- Housing of the room-side pin cylinder on a rim lock.
- Datum: plug axis; z outward from the case's room face; pins toward +y.
- Plug: 13.94 across, turning; its head is 14.85 across with its underside at z 28.6. Five 3 mm pin holes at z 9.9 to 25.9, 4 apart.
- Each pin stack is 11.24 long, starts at y −1.07 and rises 2.4. Its spring, 2.7 across, has a solid height of 2.
- A brass tube, 26.90 bore and 28.6 outside, slides on from the case end to close the pin holes.
- Case: 3.6 holes for M3 screws at (±10, 8.7). A 17 mm cam boss turns with the plug against this part's end at z 0.
- It may stand out 38 from the case.
- Key torque up to 2.5 N m; 60,000 a year.

The pins need depth on one side only, so the plug's bore goes off centre. With 4.5 of offset, the springs have 7.7 at rest and 5.3 with the pins lifted. In a centred bore the lift would leave 0.8, less than their solid height.

The body is free-cutting brass C360, turned from bar, bored, drilled and tapped, then chromed. It is 30.5 long. The bore is 14, with a 15 × 2 recess for the plug's head. The wall opposite the pins is 1.9.

The five 3 mm chambers are drilled straight in from outside, which is simple because the tube closes them. The tube grips a seat 26.95 across, 0.05 over its bore, which takes in all five chambers. Below the seat the barrel is 26.80, so the tube slides on easily. A 2.5 flange stops it and finishes the face.

Two M3 holes, 8 deep, take the case's screws.

The model, in CadQuery:

```python
"""Inner body."""

import cadquery as cq

SLIP = 0.1
SCREW_D = 3
TAP_DRILL = 2.5
TAP_MOUTH = 3.4
TAP_DEPTH = 8
TAP_ROOM = 1.5
CYLINDER_D = 28.575
ECCENTRIC = 4.5
FACE_R = 0.8
INNER_L, FLANGE_T = 30.5, 2.5
SLEEVE_BORE, SEAT_L = 26.9, 22  # the sleeve is pressed onto a seat that takes in all the pin chambers
SEAT_D, BARREL_D = SLEEVE_BORE + 0.05, SLEEVE_BORE - SLIP
BORE = 14
RECESS_D = 15
RECESS_H = 2
CYLINDER_SCREWS = [(-10, 8.7), (10, 8.7)]
CHAMBER_D = 3
PIN_FIRST = 4.7
PIN_PITCH = 4
CODE = "BDAEC"  # each lock is pinned, and its key is cut, to its own code from the maker's list
PIN_YS = [PIN_FIRST + i * PIN_PITCH for i in range(len(CODE))]  # from the key's shoulder


def turned(profile):
    """A round solid from corners (r, z)."""
    return cq.Workplane("XZ").polyline(profile).close().revolve(360, (0, 0, 0), (0, 1, 0))


def tapped_hole(depth=TAP_DEPTH):
    """A blind M3 hole with a chamfered mouth, up from z = 0."""
    return turned([(0, 0), (TAP_MOUTH / 2, 0), (SCREW_D / 2, (TAP_MOUTH - SCREW_D) / 2), (SCREW_D / 2, depth),
                   (TAP_DRILL / 2, depth), (TAP_DRILL / 2, depth + TAP_ROOM), (0, depth + TAP_ROOM + 0.3 * TAP_DRILL)])


def pin_zs(length):
    return [length + SLIP - y for y in PIN_YS]


length = INNER_L

top = cq.Workplane("XY", origin=(0, ECCENTRIC, length))
seat = top.circle(SEAT_D / 2).extrude(-(FLANGE_T + SEAT_L))
flange = top.circle(CYLINDER_D / 2).extrude(-FLANGE_T)
chambers = (
    cq.Workplane("XZ")
    .pushPoints([(0, z) for z in pin_zs(length)])
    .circle(CHAMBER_D / 2)
    .extrude(-CYLINDER_D)
)

body = (
    cq.Workplane("XY", origin=(0, ECCENTRIC, 0))
    .circle(BARREL_D / 2)
    .extrude(length)
    .union(seat)
    .union(flange)
    .faces(">Z")
    .edges()
    .fillet(FACE_R)
    .faces(">Z")
    .workplane(origin=(0, 0, length))
    .cboreHole(BORE, RECESS_D, RECESS_H)
    .cut(chambers)
)
for x, y in CYLINDER_SCREWS:
    body = body.cut(tapped_hole().translate((x, y, 0)))

result = body
```
